About 840 l/min of exhaust air leaves a suction gripper through this piece, which should recover pressure from the stream and carries a PVC hose of 19 mm bore. It stands on the gripper's arm, whose top face and bore axis are the datum: the arm has an M18 x 1 female thread from the face down to 6.2 mm, and below it, at 6.5 mm, ends the ejector's outlet, 12.4 mm wide and still opening at 4°, which must not be touched; four flush screw heads of 6 mm lie round the bore on a 28.5 mm circle. Expect a sideways knock of 300 N at 34 mm height and a hose that gets twisted; there is 50 mm of room above the arm, the piece must come off with a spanner, and the yearly need is 1,500.

Everything but the spanner flats is round, so I turn it from 6061-T6 bar and mill the hexagon afterwards. The bore starts at 12.6 mm, 0.1 mm behind the outlet's edge all round, so that no edge stands into the stream. It widens at about 4° to 16 mm at the mouth, 38.5 mm above the arm.

The shank ends 6.2 mm down, 0.3 mm short of the ejector. About four turns engage, with a relief of 16.6 mm behind them so that the hexagon seats flat. There the knock bends with 300 x 35.6 = 10.7 N m, about 38 MPa, which the alloy carries easily. The piece is tightened to 8 N m with a removable threadlocker, so that a twisted hose can't undo it, the aluminium threads don't gall, and a spanner still gets it off.

At 21 mm across flats the hexagon's corners can overhang the screw heads, so this piece goes on last and comes off first. The hose slides over an 18.5 mm tip and a taper to one 19.5 mm barb, which holds it above the 18 mm shank.

The model, in CadQuery:

```python
"""Nozzle. Conical diffuser and hose spigot, screwed into the arm."""

import cadquery as cq

EDGE = 0.3  # edge break and lead-in
NOZZLE_THREAD_D = 18
THREAD_CHAMFER = 0.7
COLLAR_H = 2.5
OUTLET_D = 12.4
ARM_T = 9
COLLAR_SEAT_L = COLLAR_H + 0.3  # the ejector's collar stands in the arm from below, with 0.3 of room over it; the arm's thread ends there
NOZZLE_THREAD_L = ARM_T - COLLAR_SEAT_L  # four turns engage, and bear 20 MPa at 8 N m
RELIEF_W, NOZZLE_RELIEF_D = 1.6, 16.6
DIFFUSER_D = OUTLET_D + 0.2  # so that no edge stands into the stream; the cone runs on to the mouth
HEX_AF, HEX_CORNER_D, HEX_H, HEX_CHAMFER = 21, 23.5, 4.5, 0.5
SPIGOT_H, SPIGOT_D, SPIGOT_ROOT_R = 38.5, 18, 0.8
BEAD_D, BEAD_TIP_D, BEAD_L, BEAD_TAPER_L, BEAD_R = 19.5, 18.5, 5.5, 4.5, 0.5  # barb for a hose of 19 bore
MOUTH_D, MOUTH_R = 16, 0.3
NOZZLE_TIP = [(NOZZLE_THREAD_D - 2 * THREAD_CHAMFER, -NOZZLE_THREAD_L), (NOZZLE_THREAD_D, THREAD_CHAMFER - NOZZLE_THREAD_L)]
NOZZLE_RELIEF = [(NOZZLE_THREAD_D, -RELIEF_W), (NOZZLE_RELIEF_D, -RELIEF_W), (NOZZLE_RELIEF_D, 0)]
SHOULDER = [(HEX_CORNER_D - 2 * EDGE, 0), (HEX_CORNER_D, EDGE)]
BEAD = [(BEAD_TIP_D, SPIGOT_H, BEAD_R), (BEAD_D, SPIGOT_H - BEAD_TAPER_L)]
BEAD_BACK = [(BEAD_D, SPIGOT_H - BEAD_L, BEAD_R), (SPIGOT_D, SPIGOT_H - BEAD_L)]
SPIGOT_ROOT = (SPIGOT_D, HEX_H, SPIGOT_ROOT_R)
HEX_CROWN = [(HEX_AF, HEX_H), (HEX_CORNER_D, HEX_H - HEX_CHAMFER)]
DIFFUSER = [(MOUTH_D, SPIGOT_H, MOUTH_R), (DIFFUSER_D, -NOZZLE_THREAD_L)]


def half_section(contour):
    """The sketch to revolve about Z, from a closed list of (diameter, z[, corner radius])."""
    points = [(d / 2, z) for d, z, *_ in contour]
    section = cq.Sketch().polygon([*points, points[0]])
    for d, z, radius in (corner for corner in contour if len(corner) == 3):
        section = section.reset().vertices(cq.selectors.NearestToPointSelector((d / 2, z, 0))).fillet(radius)
    return section.reset()


below, above = [*NOZZLE_TIP, *NOZZLE_RELIEF, *SHOULDER], [*BEAD, *BEAD_BACK, SPIGOT_ROOT, *HEX_CROWN]
nozzle = (
    cq.Workplane("XZ")
    .placeSketch(half_section([*DIFFUSER, *below, *reversed(above)]))
    .revolve(360, (0, 0, 0), (0, 1, 0))
)

# Spanner flats
flats = (
    cq.Workplane("XY")
    .circle(HEX_CORNER_D)
    .polygon(6, HEX_AF, circumscribed=True)
    .extrude(HEX_H)
    .rotate((0, 0, 0), (0, 0, 1), 30)
)

result = nozzle.cut(flats)
```
